The top of a 1U rack enclosure also gives the front door's two latches something to catch on. Datum: top face, centre plane, and the plane of the ears' fronts. Sizes in mm.

- Rests on case flanges 1 below the top. Case walls are 445 apart outside, the rack opening is 450, and ear legs reach to 7.8 below the top.
- Flush M3 screws at (±215.5, 44), (±210, 170), (±215.5, 291).
- M4 threads in two posts at (±144, 313), their tops 4.6 down. Thumb screws with heads 16 wide and 3.5 high must not stand proud.
- Rear edge at 340, with panel lugs 16 wide at ±177 coming up flush.
- The shut door's inner face is 64.3 ahead. Latch tongues 14 wide at ±176.5 have their front faces 62.8 ahead and rise to 0.4 below the top. Each pulls forward with up to 9 N.
- Indoors. 4,000 a year.

The cover is 1 mm DC01, turret punched, with three folds and a powder coat. Side skirts 7 mm deep stop 0.8 mm above the ear legs and clear the case walls by 0.6 mm.

The front edge folds down 4.8 mm as a lip, and that lip is the latches' catch. The tongues rise into the cover's own thickness, so a 20 mm window is cut through the bend above each. That leaves a strip of lip 2.8 mm high. Taken as simply supported, 9 N at its middle gives 45 N·mm over 0.47 mm³, or 96 MPa, below the steel's 140.

Two recesses 3.6 mm deep bring the sheet down onto the posts and sink the 3.5 mm thumb screw heads. Two pressed beads, 398 mm long and 1 mm deep, stiffen the wide flat top across its width. Notches 17 mm wide in the rear edge take the panel's lugs.

The model, in CadQuery:

```python
"""Cover. z = 0 is the top."""

import cadquery as cq

SHEET = 1
BEND_R = 1
BEND = SHEET + BEND_R
RELIEF_D = 0.8
SINK = {3: (5.5, 4.1), 4: (7.5, 5.2)}       # countersink and its hole, by thread
STUD_HOLE = 4.5
DEPTH = 340
COVER_X, SKIRT_H, SKIRT_Y, SKIRT_GAP = 224.1, 7, -60, 14
LIP_X, LIP_Y, LIP_H = 215, -64, 4.8
COVER_SCREWS = [(215.5, 44), (210, 170), (215.5, 291)]
BEAD_L, BEAD_W, BEAD_R, BEAD_H, BEADS_Y = 398, 4, 1, 1, (-38, 285)
RECESS_X, RECESS_Y, RECESS, RECESS_H, RECESS_R = 144, 313, (23, 30), 3.6, 2
COVER_SLOTS = [(70, 312, 15, 4), (205, 317, 2, 15)]     # x, y, width, length
COVER_HOLE = (212.5, 317, 5)
LUG_X = 177
LUG_NOTCH = (17, 6)
STRIKE_W, STRIKE_Y = 20, -57.5
LATCH_X = 176.5


def bent(workplane, start, end, drop, length):
    """Folded sheet: flat from start to end, then down by drop, run out along the plane's normal."""
    s = 1 if end > start else -1
    return (
        workplane.moveTo(start, 0)
        .lineTo(end - s * BEND, 0)
        .tangentArcPoint((s * BEND, -BEND))
        .lineTo(end, -drop)
        .lineTo(end - s * SHEET, -drop)
        .lineTo(end - s * SHEET, -BEND)
        .tangentArcPoint((-s * BEND_R, BEND_R))
        .lineTo(start, -SHEET)
        .close()
        .extrude(length)
    )


def dent(length, width, r, h):
    """An emboss with walls at 45 degrees, hanging from z = 0."""
    outline = cq.Sketch().rect(length + 2 * h, width + 2 * h).vertices().fillet(r + h)
    return cq.Workplane("XY").placeSketch(outline).extrude(-h, taper=45)


skirt = bent(cq.Workplane("XZ", origin=(0, DEPTH, 0)), 0, COVER_X, SKIRT_H, DEPTH - SKIRT_Y)
lip = bent(cq.Workplane("YZ"), SKIRT_Y, LIP_Y, LIP_H, LIP_X)
flat = COVER_X - BEND - RELIEF_D

cover = (
    skirt.union(lip)
    .copyWorkplane(cq.Workplane("XY"))
    .pushPoints([(flat + BEND, sy) for _, sy in COVER_SCREWS])
    .rect(2 * BEND, SKIRT_GAP)
    .cutBlind(-SKIRT_H)
    .pushPoints([(LUG_X, DEPTH - LUG_NOTCH[1] / 2)])
    .rect(*LUG_NOTCH)
    .cutBlind(-SKIRT_H)
)
for sx, sy, w, l in COVER_SLOTS:
    cover = cover.pushPoints([(sx, sy)]).rect(w, l).cutBlind(-SKIRT_H)
cover = cover.pushPoints([COVER_HOLE[:2]]).hole(COVER_HOLE[2])

# the strike's window runs through the lip's bend
cover = (
    cover.pushPoints([(LATCH_X, (STRIKE_Y + LIP_Y) / 2)])
    .rect(STRIKE_W, STRIKE_Y - LIP_Y)
    .cutBlind(-BEND)
)

recess = dent(*RECESS, RECESS_R, RECESS_H).translate((RECESS_X, RECESS_Y, 0))
cover = (
    cover.union(recess.translate((0, 0, -SHEET)))
    .cut(recess)
    .pushPoints([(RECESS_X, RECESS_Y)])
    .hole(STUD_HOLE)
    .pushPoints(COVER_SCREWS)
    .cskHole(SINK[3][1], SINK[3][0], 90)
    .mirror("YZ", union=True)
)

for y in BEADS_Y:
    bead = dent(BEAD_L, BEAD_W, BEAD_R, BEAD_H).translate((0, y, 0))
    cover = cover.union(bead.translate((0, 0, -SHEET))).cut(bead)

result = cover
```
